- Holds a curved lens in a cut-out at the upper corner of a robot's plastic cover. 300 a year of this hand.
- Datum: the corner's upright axis, and the cut-out's lower edge as z 0. Straight walls continue from the corner both ways.
- Cover below the cut-out: inner radius 67.1 at z −14, leaning 1.5° inward. The cut-out runs 38 past the axis on each wall.
- Lens: inner radius 66, 3 thick, with a 2.9 x 9.5 tapping screw at each end, 27 past the axis, at z 10.
- An LED strip inside, outer radius 58.5, shines outward at z 13 to 16, round the corner and 18 past the axis each way. Its light must reach the lens.
- A fixed lid lies at z 16. The cover slides off endwise under it.

Light needs a free corner, while the lens needs support at both ends. So the carrier is a low curved wall with two tabs, and nothing stands above z 0 between them.

The wall fills z −14 to 0. Its outside follows the cover's lean with 0.1 for glue, and its inside has a radius of 59.5, which keeps 1 clear of the LED strip. That makes it about 7 thick, stiff enough to hold the cut cover's corner in shape.

Each tab is 18 long and rises to z 15.5, half a millimetre under the lid, so the cover can slide off. It backs the lens at radius 66 and is 6.5 thick. A 9.5 screw has just that much left after 3 of lens. Pilot holes are 2.3.

A curved, leaning part with upright tabs would need a mould with little to repay it at 300 a year. I print it in PA12 powder.

The model, in CadQuery:

```python
"""Light carrier, drawn where it sits on the robot: the corner's axis stands at x 170, y 320, and the brief's z 0 is z 204 here."""

from math import radians, tan
import cadquery as cq

BASE_W, BASE_L, BASE_R = 500, 800, 80
SHELL_Z, SHELL_TOP, SHELL_T = 40, 226, 3
SHELL_DRAFT = 1.5
BAND_PROUD = 6
LIGHT_X, LIGHT_Y, LIGHT_Z = 132, 282, 204
LENS_INSET, LENS_T, LENS_SCREW_IN, LENS_SCREW_Z = 11, 3, 11, 214
LIGHT_CARRIER_Z, LIGHT_CARRIER_INSET = 190, 20.5
STRIP_END = 20
PILOT = 2.3
FRAME_TOP = 220


def block(xs, ys, zs):
    return cq.Workplane("XY", origin=(xs[0], ys[0], zs[0])).box(xs[1] - xs[0], ys[1] - ys[0], zs[1] - zs[0], centered=False)


def base_outline(inset, z=0):
    """The base's outline, drawn in by inset."""
    outline = cq.Sketch().rect(BASE_W - 2 * inset, BASE_L - 2 * inset).vertices().fillet(BASE_R - inset)
    return cq.Workplane("XY", origin=(0, 0, z)).placeSketch(outline)


def shell_inset(z, above_band=False):
    return (z - SHELL_Z) * tan(radians(SHELL_DRAFT)) + BAND_PROUD * above_band


def corner_quarter(x, y):
    return block((x, BASE_W), (y, BASE_L), (0, SHELL_TOP))


def lens_screws(d, depth):
    aft = cq.Workplane("XZ", origin=(LIGHT_X + LENS_SCREW_IN, BASE_L / 2 - LENS_INSET, LENS_SCREW_Z)).circle(d / 2).extrude(depth)
    right = cq.Workplane("YZ", origin=(BASE_W / 2 - LENS_INSET, LIGHT_Y + LENS_SCREW_IN, LENS_SCREW_Z)).circle(d / 2).extrude(-depth)
    return aft, right


def make_light_carrier():
    carrier = base_outline(shell_inset(LIGHT_CARRIER_Z, True) + SHELL_T + 0.1, LIGHT_CARRIER_Z).extrude(LIGHT_Z - LIGHT_CARRIER_Z, taper=SHELL_DRAFT)
    carrier = carrier.union(base_outline(LENS_INSET + LENS_T, LIGHT_Z).extrude(FRAME_TOP - 0.5 - LIGHT_Z))
    carrier = carrier.cut(base_outline(LIGHT_CARRIER_INSET, LIGHT_CARRIER_Z).extrude(FRAME_TOP - LIGHT_CARRIER_Z))
    carrier = carrier.intersect(corner_quarter(LIGHT_X + 2, LIGHT_Y + 2))
    carrier = carrier.cut(block((LIGHT_X + STRIP_END, BASE_W), (LIGHT_Y + STRIP_END, BASE_L), (LIGHT_Z, SHELL_TOP)))
    for screw in lens_screws(PILOT, 12):
        carrier = carrier.cut(screw)
    return carrier


result = make_light_carrier()
```
